A pump head's moulded body is hollow from behind and needs a cover flush with its mounting face. Datum: shaft axis at that face; y up, z into the head, in mm.
- Body outline: x ±44, bottom y −30.5 with 22 radius corners, top through (±44, 46), (±39.5, 55.5), (±32.5, 62.5), (0, 69.5). The cover's rebate lies 1.25 inside it, 2 deep.
- Bosses 11.7 across come flush at (±31.75, −12.7).
- Two 2.9×25 screws at (±23, −21), heads 5.5 across, enter from behind, pass the body's deck at z 15.5 and must reach z 38 in the front cover.
- Shaft: 12 across, turning at 400 rpm.
- Elsewhere the body's inner parts begin at z 6.9.
- Pegs of another head, 4.5 across and 3 long with 1.5 tip radii, may enter at (±19, 0) and must hold 1.26 Nm.

Drips run down this face, and it is wiped with ethanol. On the pump, a foam gasket on the case presses on it round the shaft; the gasket's hole there is 17 across. Yearly need: 3,000.

The cover closes the body, lets two short screws reach the front, and can locate another head. I mould it in PPS with 40% glass, which stands ethanol, as a 2 mm plate with everything else on its inner side. It fits the rebate with 0.1 mm all round.

A 25 mm screw seated at the mounting face would end at z 25, short of the front cover. So two hollow towers run in to the body's deck and carry the screw heads on 2 mm floors at z 13.5. The screws then reach z 38.5, and the same two hold back, body and front together. The towers also bear on the deck, so tightening doesn't bend the plate.

The shaft's hole is 13.5 mm, about 0.7 mm clear. A collar 3.5 mm high stands round it inside and sheds past the shaft whatever runs down the cover's inner side. It can't stop drips on the mounting face; there the case's gasket, pressed on the cover round the hole, keeps them out. A head on another's pegs has no gasket behind it, so drips can creep between the two to the hole. For that use the cover needs a foam ring of its own, 1.5 mm thick in a recess 1 mm deep round the hole.

The peg sockets are 4.6 mm across and 3.5 mm deep, in 8 mm bosses. At 1.26 Nm each peg presses with 1,260 / 38 = 33 N, or 33 / (4.5 × 1.5) = 5 MPa on its straight part.

The part in OpenSCAD (millimetres):

```openscad
// Head back. Closes the body, in its rebate; a collar sheds drips round the shaft, and two sockets take the pegs of another head.

$fn = 96;
eps = 0.01;

DRAFT = 0.6;
BOTH = [1, -1];
HALF = 44;
BELLY = 30.5;
BELLY_R = 22;
SHELL = 2.5;
CROWN = [[HALF, 46], [39.5, 55.5], [32.5, 62.5], [0, 69.5]];
SHOULDER_R = 13;
DECK = 18;
MOUNT_HOLES = [for (a = BOTH) [a * 31.75, -12.7]];
FRONT_SCREWS = [for (a = BOTH) [a * 23, -21]];
MOUNT_BOSS = 12;
LID_T = 2;
TOWER_FLOOR = 2;
PEGS_AT = [for (a = BOTH) [a * 19, 0]];
PEG_D = 4.5;
PEG_H = 3;
JOURNAL_D = 12;

back = DECK - SHELL;

// Points of an arc from p up to, but without, q; it turns left if r > 0, right if r < 0.
function radius_arc(p, q, r, n = 32) =
    let (
        l = norm(q - p) / 2,
        left = [p.y - q.y, q.x - p.x] / (2 * l),
        c = (p + q) / 2 + left * sign(r) * sqrt(r * r - l * l),
        v = p - c,
        sweep = 2 * asin(l / r)
    )
    [for (i = [0 : n - 1])
        let (t = sweep * i / n)
        c + [v.x * cos(t) - v.y * sin(t), v.x * sin(t) + v.y * cos(t)]];

function flip(p) = [-p.x, p.y];

// Outline of the head's body, drawn in by inset.
module crown(inset = 0) {
    side = CROWN[0];
    shoulder = CROWN[1];
    peak = CROWN[2];
    rise = CROWN[3].y - peak.y;
    top_r = (peak.x * peak.x + rise * rise) / (2 * rise);
    belly_end = [HALF - BELLY_R, -BELLY];
    belly_side = [HALF, BELLY_R - BELLY];

    offset(delta = -inset)
        polygon(concat(
            radius_arc(belly_end, belly_side, BELLY_R),
            [belly_side],
            radius_arc(side, shoulder, SHOULDER_R),
            radius_arc(shoulder, peak, -SHOULDER_R),
            radius_arc(peak, flip(peak), top_r),
            radius_arc(flip(peak), flip(shoulder), -SHOULDER_R),
            radius_arc(flip(shoulder), flip(side), SHOULDER_R),
            [flip(side)],
            radius_arc(flip(belly_side), flip(belly_end), BELLY_R),
            [flip(belly_end)]
        ));
}

// The lid's plate; it narrows on the way up by its draft.
module plate(inset) {
    middle = (CROWN[3].y - BELLY) / 2;
    half_height = (CROWN[3].y + BELLY) / 2 - inset;
    narrowing = LID_T * tan(DRAFT);

    translate([0, middle, 0])
        linear_extrude(height = LID_T,
                       scale = [1 - narrowing / (HALF - inset), 1 - narrowing / half_height])
            translate([0, -middle])
                crown(inset);
}

// Round bosses or holes, d across at z0.
module pins(places, d, z0, z1) {
    for (p = places)
        translate([p.x, p.y, z0])
            cylinder(h = z1 - z0, r1 = d / 2, r2 = d / 2 - (z1 - z0) * tan(DRAFT));
}

difference() {
    union() {
        plate(SHELL / 2 + 0.1);
        pins(FRONT_SCREWS, 9.6, LID_T - eps, back);
        pins([[0, 0]], JOURNAL_D + 5.5, LID_T - eps, LID_T + 3.5);
        pins(PEGS_AT, 8, LID_T - eps, LID_T + 3.5);
    }
    pins(FRONT_SCREWS, 6.4, -eps, back - TOWER_FLOOR);
    pins(FRONT_SCREWS, 3.4, -eps, back + eps);
    pins([[0, 0]], JOURNAL_D + 1.5, -eps, back + eps);
    pins(PEGS_AT, PEG_D + 0.1, -eps, PEG_H + 0.5);
    pins(MOUNT_HOLES, MOUNT_BOSS, -eps, LID_T + eps);
}
```
